A rotor of a six-rotor aircraft sits at the end of an arm; this piece spans from the arm's hinge fitting to the motor mount. Measure x along the arm from above the hinge pin.

- Inner socket: 28.1 mm bore, floor at x = 17, mouth at x = 46. An M3 screw comes from below at x = 34.
- Outer socket: 28.1 mm bore from x = 351 to a stop at x = 379, where a 1 mm rubber rim lies between. An M3 screw comes from the side (+y) at x = 364.
- Both screws only fix the angle. Glue holds the tube in the inner socket, and the outer socket is slit and clamps it.
- A coiled harness, about 23 mm across, lies inside.
- Thrust of 52 N acts at x = 428, square to the arm.
- Needed: 240 a year, for use outdoors.

Two round sockets and a harness inside call for a tube. Drawn 6061-T6, 28 mm outside with a 1 mm wall, leaves a 26 mm bore for the coil.

Bending is worst where the inner socket ends: 52 N × 382 mm = 19.9 N m, over a section modulus of 553 mm³, gives 36 MPa. The alloy yields near 275 MPa. The rotor end bends up by about 1.8 mm, and the tube weighs 83 g.

It is sawn to 361 mm, from the inner floor to the rubber rim. Each screw gets one 3.1 mm hole through the near wall only: 17 mm from the inner end underneath, and 347 mm from it on the side. The holes set the motor's angle to the hinge. A 1 mm wall would hold no useful thread, so the sockets must carry the load.

CAD program (OpenSCAD, mm):

```openscad
// Arm tube. Here x = 0 is its inner end, 17 mm out from the point above the hinge pin.

$fn = 96;

KEY_HOLE = 3.1;  // in a tube, for the blunt tip of an M3 screw
SLEEVE_SCREW_X = 34;
ARM_D = 28;
TUBE_WALL = 1;
MOTOR_X = 428;
TUBE_IN = 17;
TUBE_OUT = MOTOR_X - 50;
POD_SCREW_X = -64;
eps = 0.01;

ARM_TUBE_HOLES = [SLEEVE_SCREW_X - TUBE_IN, MOTOR_X + POD_SCREW_X - TUBE_IN];

module tube(d, wall, length) {
    difference() {
        cylinder(d = d, h = length);
        translate([0, 0, -eps])
            cylinder(d = d - 2 * wall, h = length + 2 * eps);
    }
}

difference() {
    rotate([0, 90, 0])
        tube(ARM_D, TUBE_WALL, TUBE_OUT - TUBE_IN);

    // one hole in the bottom wall, one in the +y wall
    translate([ARM_TUBE_HOLES[0], 0, -ARM_D])
        cylinder(d = KEY_HOLE, h = ARM_D);
    translate([ARM_TUBE_HOLES[1], 0, 0])
        rotate([-90, 0, 0])
            cylinder(d = KEY_HOLE, h = ARM_D);
}
```
